Please design the pin on which a planet gear turns. Needles of 2.5 x 15 roll directly on it and need a 12.025 race.

From the carrier's rear face, the 12.000 hole runs through the rear cheek to 8.0, crosses the gear's window to 25.8, and ends blind at 36.2. The pin goes in from the rear, through a washer of 12.2 bore, the greased loose needles and a second washer. It must not turn or creep. A shim and plate cover the rear face afterwards and must lie flat on it.

The load is 1,280 N at rated torque, three times that in a sudden stop, with a 4.8 N m tilting moment. For repair the pin has to come out the way it went in. The yearly need is 9,000.

Since the needles roll on the pin itself, it is 100Cr6, turned, hardened and ground to 12.025. The same diameter is 0.025 tight in both cheeks, so one ground size makes race and press fit.

The front hole is blind, and grease trapped there would hold the pin back. A 5 bore right through lets it escape. At the rear the bore is tapped M6, 7 deep, for a puller. The thread ends before the window starts.

The front end tapers to 10.8 over 2 mm to find the washers and needles without pushing them aside. The length is 36, so the rear end sits 0.2 below the carrier's face and the shim lies flat.

Even bored, the pin is lightly loaded. Taken as a point load across the 17.8 window, 1,280 N bends it with 1,280 × 17.8 / 4 / 166 mm³ = 34 MPa. A sudden stop triples both this load and the tilting moment, half of which bends the pin to each side of the gear's middle. Simply added, they give 3 × (1,280 × 17.8 / 4 + 4,800 / 2) / 166 = 146 MPa, still little for hardened 100Cr6.

The model, in build123d:

```python
"""Planet pin. z = 0 is its rear end, 0.2 inside the carrier's rear face; z runs toward the blind end of the hole."""

from build123d import *

EDGE = 0.3
PRESS = 0.025
PIN_D = 12
PIN_L = 36
PIN_CHAMFER = 0.6
PIN_LEAD_L = 2
RACE_D = PIN_D + PRESS
PULLER_THREAD, PULLER_DEPTH = 6, 7  # the pin is hollow: grease escapes through it, and it is drawn out by this thread
COARSE = {3: 0.5, 4: 0.7, 5: 0.8, 6: 1}
DRILL_POINT = 0.3


def chamfered(corners):
    """The (radius, z) points of each corner of a closed outline; a corner is (diameter, z) or (diameter, z, chamfer)."""
    points = [Vector(d / 2, z) for d, z, *_ in corners]
    result = []
    for k, (here, corner) in enumerate(zip(points, corners)):
        ends = [here + (points[n % len(points)] - here).normalized() * corner[2] for n in (k - 1, k + 1)] if corner[2:] else [here]
        result.append([(p.X, p.Y) for p in ends])
    return result


def half_section(outside, inside):
    """The face that a turned piece is revolved from; outside and inside both run from top to bottom."""
    with BuildSketch(Plane.XZ) as section:
        Polygon(*[p for corner in chamfered(outside + inside[::-1]) for p in corner], align=None)
    return section.sketch


def blind_hole(d, depth, drill_d, drill_depth, mouth_d):
    """A hole down from z = 0: countersunk mouth, finished part, and the drill's end."""
    wall = [(mouth_d, 0), (d, (d - mouth_d) / 2), (d, -depth), (drill_d, -depth), (drill_d, -drill_depth)]
    with BuildPart() as hole:
        revolve(half_section(wall, [(0, 0), (0, -drill_depth - DRILL_POINT * drill_d)]), Axis.Z)
    return hole.part


def tapped_hole(size, depth, mouth_d=None):
    return blind_hole(size, depth, size - COARSE[size], depth + 2 * COARSE[size], mouth_d or size + 2 * EDGE)


def underside(z):
    return Plane(origin=(0, 0, z), x_dir=(1, 0, 0), z_dir=(0, 0, -1))


def pin_outline(d, length, bore=0):
    outside = [(d - 2 * PIN_CHAMFER, length), (d, length - PIN_LEAD_L), (d, 0, EDGE)]
    return outside, [(bore, length), (bore, 0)]


with BuildPart() as part:
    revolve(half_section(*pin_outline(RACE_D, PIN_L, PULLER_THREAD - COARSE[PULLER_THREAD])), Axis.Z)
    with Locations(underside(0)):
        add(tapped_hole(PULLER_THREAD, PULLER_DEPTH), mode=Mode.SUBTRACT)

result = part.part
```
